A scanner's upright bulkhead has to stand square across its lower axis, and this part joins the two, 40 a year. From the machine's centre line, the bulkhead's rear face and the top of the axis's two side ledges: two 5 mm pins, one round and one relieved toward it, stand 6 mm out of the ledges at 101.5 each side, 8 behind the face, with M4 threads at 101.5, 20 behind; the 3 mm bulkhead has 5.02 mm pin holes at 85 each side and M5 screws at 60, all 12 up. It may see 680 N sideways from the upper axis's drive. An electrics plate begins 26 up, and a 3 mm hex key must pass straight down at 8 off centre, 3 behind the face.

Squareness depends on how the front face lies to the foot pins, and level on how high the bulkhead's pins sit over the underside, so I mill the bar from 6061. The underside, outline and foot holes come in one holding.

It is 220 mm long to reach both ledges, 28 mm deep to take a pin and a screw behind one another, and 20 mm high, which leaves 6 mm under the electrics plate. The foot holes are 5.02 mm and slip over the ledge pins. The holes toward the bulkhead are 4.98 mm, for pressed pins. The relieved pin takes nothing sideways; if the round one alone took 680 N, it would see 680 / 19.6 = 35 MPa.

The M4 screws pass down through the full height, and the bulkhead's M5 screws find threads in the front face. A relief 40 mm wide and 10 mm deep in that face lets the key through.

The part in CadQuery (millimetres):

```python
"""Bridge bar. Stands across the lower axis and carries the bulkhead; its relief lets a key down to that axis's coupling.
Drawn where it sits in the machine: centre line at x 0, the bulkhead's rear face at y 448 with y to the rear, the ledges' top at z 99."""

import cadquery as cq

PITCH = {3: 0.5, 4: 0.7, 5: 0.8, 6: 1, 8: 1.25}
CLEAR = {3: 3.4, 4: 4.5, 5: 5.5, 6: 6.6, 8: 9}
DOWEL_D, DOWEL_L, PRESS, SLIP, LEAD_IN = 5, 12, -0.02, 0.02, 0.5


def mirrored(*points):
    return [(x, way * y) for x, y in points for way in (1, -1)]


FOOT_H = 28
WALL_T = 3
BULKHEAD_Y = 445
PAN_TOP = FOOT_H + WALL_T
BULKHEAD_BACK = BULKHEAD_Y + WALL_T
FLOOR_SCREW_Z = 111
WIDE_HIGH = 68
COVER_OUTER_V = 101.5
BRIDGE_HALF, BRIDGE_DEEP, BRIDGE_HIGH = 110, 28, 20
BRIDGE_LOW = PAN_TOP + WIDE_HIGH
RELIEF_HALF, RELIEF_DEEP = 20, 10
BRIDGE_FOOT_PINS, BRIDGE_FOOT_SCREWS = ([(-COVER_OUTER_V, y), (COVER_OUTER_V, y)] for y in (8, 20))
BRIDGE_PINS, BRIDGE_SCREWS = (mirrored((0, x)) for x in (85, 60))


def bore(body, face, points, d, depth):
    """Round holes along the normal of face, which points into the body."""
    return body.cut(face.pushPoints(points).circle(d / 2).extrude(depth))


def tap(body, face, points, d, depth):
    """Blind threads, with the tap drill's run-out."""
    body = bore(body, face, points, d, depth)
    return bore(body, face, points, d - PITCH[d], depth + 3 * PITCH[d])


def chamfer_mouth(body, face, points, d, depth=LEAD_IN):
    cone = cq.Solid.makeCone(d / 2 + depth, d / 2, depth)
    return body.cut(face.pushPoints(points).eachpoint(lambda loc: cone.moved(loc), useLocalCoordinates=True))


def seat(body, face, points, d, depth):
    """Fitted bores with a lead-in."""
    body = bore(body, face, points, d, depth)
    return chamfer_mouth(body, face, points, d)


underside = cq.Workplane("XY", origin=(0, BULKHEAD_BACK, BRIDGE_LOW))
front = cq.Workplane("ZX", origin=(0, BULKHEAD_BACK, FLOOR_SCREW_Z))

relief = (
    underside.box(2 * RELIEF_HALF, RELIEF_DEEP, BRIDGE_HIGH, centered=(True, False, False))
    .edges("|Z and >Y")
    .fillet(5.5)
)
bar = (
    underside.box(2 * BRIDGE_HALF, BRIDGE_DEEP, BRIDGE_HIGH, centered=(True, False, False))
    .edges("|Z and >Y")
    .fillet(2)
    .cut(relief)
)
bar = seat(bar, underside, BRIDGE_FOOT_PINS, DOWEL_D + SLIP, 9)
bar = bore(bar, underside, BRIDGE_FOOT_SCREWS, CLEAR[4], BRIDGE_HIGH)
bar = seat(bar, front, BRIDGE_PINS, DOWEL_D + PRESS, DOWEL_L)
bar = tap(bar, front, BRIDGE_SCREWS, 5, 14)

result = bar
```
